Where a robot's side cover meets its end cover, the lower corners are far from any screw and would stand out of line. This part holds the end cover's wall flush with the side cover's. It sits on the flat inner face of the side cover, at the end edge, where 40 mm of height is free.

The end cover begins 1.5 mm beyond that edge, has a 3 mm wall like its neighbour, and slides on along the robot's length. One end cover comes off by hand at every battery change, so the joint must find itself and need no tool. Both covers are PC-ABS, indoors, up to 40 °C. A robot has four such corners, which makes 4,000 a year.

The end cover arrives endwise, so a flat tongue that reaches behind its wall can guide it on. The tongue passes the side cover's edge by 6.5 mm and so lies 5 mm behind the end cover. Its outer face is ramped by 1.2 mm over the last 6 mm, which lets the wall ride on when the corner is a little out of line.

By itself the tongue would only keep the wall from sinking in; nothing would draw back a wall that stands out. So I ask the end cover's designer to mould its side walls 0.7 mm inward at these corners, moved as a whole and not leaned in, so that they keep their draft. They then spring onto the ramp, which takes up to 1.2 mm, and stay pressed on it, 0.2 mm in from flush, as deep as the ramp is at the wall's edge. A corner may be up to 0.5 mm out of line either way and still land on the ramp and press on it.

At 4,000 a year a small mould pays. I choose PC-ABS, the covers' own material, so it bonds to them well and grows with them in the heat. The base is 32 x 30 mm and 3 mm thick, most of it glued to the side cover.

Two ribs, 5 mm high, run along the tongue's edges and stiffen it past the cover's end. They are 2 mm thick, two thirds of the base, to limit sink marks on the glued face. Three windows cross the tongue. Drafts of 2 to 3 degrees let it leave a plain two-part mould.

The model, in FreeCAD:

```python
"""Corner catch. Its ladder tongue locates the end cover's lower corner. The glued face is z = 0, and the side cover's end edge lies at x = 3.5."""

import math

import FreeCAD as App
import Part
from FreeCAD import Vector


def outline(z, inset=0):
    """The plate's outline at z, with its two corners at x = 10 rounded."""
    left, right, side = -22 + inset, 10 - inset, 15 - inset
    radius = 3 - inset
    diagonal = radius * math.sqrt(0.5)
    a = Vector(left, -side, z)
    b = Vector(7, -side, z)
    c = Vector(right, -12, z)
    d = Vector(right, 12, z)
    e = Vector(7, side, z)
    f = Vector(left, side, z)
    return Part.Wire([
        Part.makeLine(a, b),
        Part.Arc(b, Vector(7 + diagonal, -12 - diagonal, z), c).toShape(),
        Part.makeLine(c, d),
        Part.Arc(d, Vector(7 + diagonal, 12 + diagonal, z), e).toShape(),
        Part.makeLine(e, f),
        Part.makeLine(f, a),
    ])


def rectangle(x, y, length, width, z):
    """A rectangular wire centred on (x, y)."""
    u, v = length / 2, width / 2
    return Part.makePolygon([
        Vector(x - u, y - v, z),
        Vector(x + u, y - v, z),
        Vector(x + u, y + v, z),
        Vector(x - u, y + v, z),
        Vector(x - u, y - v, z),
    ])


def tapered_block(x, y, length, width, z, height, taper):
    """A block that narrows from z towards z + height."""
    inset = abs(height) * math.tan(math.radians(taper))
    return Part.makeLoft([
        rectangle(x, y, length, width, z),
        rectangle(x, y, length - 2 * inset, width - 2 * inset, z + height),
    ], True, True)


def catch_lead_in():
    profile = Part.makePolygon([
        Vector(4, -16, 0),
        Vector(11, -16, 0),
        Vector(10, -16, 1.2),
        Vector(4, -16, 0),
    ])
    return Part.Face(profile).extrude(Vector(0, 32, 0))


# Moulded apart and bonded inside the side cover's end
catch = Part.makeLoft([outline(0), outline(3, 3 * math.tan(math.radians(3)))], True, True)
rails = [tapered_block(-6, y, 26, 2, 3, 5, 2) for y in (13, -13)]
catch = catch.multiFuse(rails).removeSplitter()
pockets = [tapered_block(3, y, 6, 4, 3, -3, 3) for y in (-7, 0, 7)]
for pocket in pockets:
    catch = catch.cut(pocket)
catch = catch.cut(catch_lead_in())

result = catch
Part.show(result)
```
